Floor of a delivery robot's goods cabinet, on which the rest of the cabinet is built. Datum: robot centre, front −y, mm.
- It stands on four posts, M6, at (±172, −186) and (±172, 203).
- Four cabinet posts rise from it, M6: (±197, −45), (±197, 180).
- Door rods rise from it, with M6 threads in their ends: pivots at (±196, −152), door stops at (±209, −185.3). Their places decide how the doors hang.
- A moulded sill hangs below on M3 screws, driven up into the floor at (±197, ±100).
- A loose tray with 15 kg rests on top and is kept by two M4 screw heads at (±45, −221.5).
- Cable plugs pass a 36 opening at (50, 213).
- The sill leaves 444 × 493.8, corners R57.
- It should not sag visibly. 500 a year.

The posts stand near the corners, so the tray's 150 N has to be carried across about 390 mm of flat sheet. As a plate on four corners, 3 mm steel sags about 1 mm. Aluminium of the same thickness, a third as stiff, would sag about 3 mm. So it is S235, laser cut and left flat.

The outline is 434 × 491 mm with R55.5 corners, which leaves 1.4 mm at each end of the sill, 2.8 mm in all. A 493 mm floor would leave 0.4 mm at each end. That is too tight for a moulding: 494 mm of ABS can come out 1 mm short, and 20 K of cold takes about 0.8 mm more off it than off the steel. Together they take 1.8 mm, 1 mm more than the 0.8 mm that the longer floor would leave.

Rod holes are 6.1 mm, not the usual 6.6, because they place the doors. The laser cuts them in one set-up with the other holes, which holds their spacing to about 0.1 mm without a drill jig. Holes for the posts stay at 6.6 mm.

The sill's M3 and the tray's M4 screws thread straight into the sheet, so no nut has to be held on the far side of it. The floor is powder coated light grey, as spills can reach it. The rod holes and the threads must be plugged for this: 0.08 mm of powder on the wall would bring 6.1 mm down to 5.94 mm, too small for a full-size M6 screw.

CAD program (build123d, mm):

```python
"""Cabinet floor."""

from math import cos, radians, sin
from build123d import *

DEPTH = 500
CORNER = 60
SIDES = (1, -1)
PLATE_T = 3
TRUNK_AT = (50, 213)
TRUNK_HOLE = 36
SLOT_POST_X = 172
SLOT_POST_YS = (-186, 203)
FLOOR_TOP = 225
PLATE_HALF_W, PLATE_INSET = 217, 4.5  # the inset leaves the moulded sill 1.4 at each end to shrink
POST_X = 197
POST_YS = (-45, 180)
SILL_SCREW_Y = 100
PAN_STOP = (45, -221.5)
DOOR_SWING = 100
PIVOT_X = 196
PIVOT_Y = -152
ROD_D = 10
ARM_FRONT = 2
STOP_ROD_R = 35
CLEAR = {3: 3.4, 4: 4.5, 5: 5.5, 6: 6.6}  # ISO 273 medium
STUD_HOLE = 6.1
UP = (0, 0, 1)


def both(*spots):
    """Each spot, and its twin on the left side."""
    return [(s * x, *rest) for x, *rest in spots for s in SIDES]


def corners(x, y, about=(0, 0)):
    return [(about[0] + a * x, about[1] + b * y) for b in (-1, 1) for a in SIDES]


def polar(r, angle, about=(0, 0)):
    return about[0] + r * cos(radians(angle)), about[1] + r * sin(radians(angle))


SLOT_POSTS = both(*[(SLOT_POST_X, y) for y in SLOT_POST_YS])
POSTS = both(*[(POST_X, y) for y in POST_YS])
PIVOTS = both((PIVOT_X, PIVOT_Y))
STOP_RODS = both(polar(ARM_FRONT + ROD_D / 2, DOOR_SWING - 90, polar(STOP_ROD_R, 180 + DOOR_SWING, PIVOTS[0])))
PAN_STOPS = both(PAN_STOP)
SILL_SCREWS = corners(POST_X, SILL_SCREW_Y)


def pin(point, way, d, length):
    return Solid.make_cylinder(d / 2, length, Plane(point, z_dir=way))


def punched(z0, z1, *groups):
    """Upright holes; each group is a diameter and its places."""
    return [pin((x, y, z0), UP, d, z1 - z0) for d, spots in groups for x, y in spots]


def plate_outline(z):
    with BuildSketch(Plane.XY.offset(z)) as plan:
        RectangleRounded(2 * PLATE_HALF_W, DEPTH - 2 * PLATE_INSET, CORNER - PLATE_INSET)
    return plan.sketch


z = FLOOR_TOP - PLATE_T
with BuildPart() as floor:
    extrude(plate_outline(z), PLATE_T)
    add(punched(z, FLOOR_TOP, (CLEAR[6], SLOT_POSTS + POSTS), (STUD_HOLE, PIVOTS + STOP_RODS), (3, SILL_SCREWS), (4, PAN_STOPS), (TRUNK_HOLE, [TRUNK_AT])), mode=Mode.SUBTRACT)

result = floor.part
```
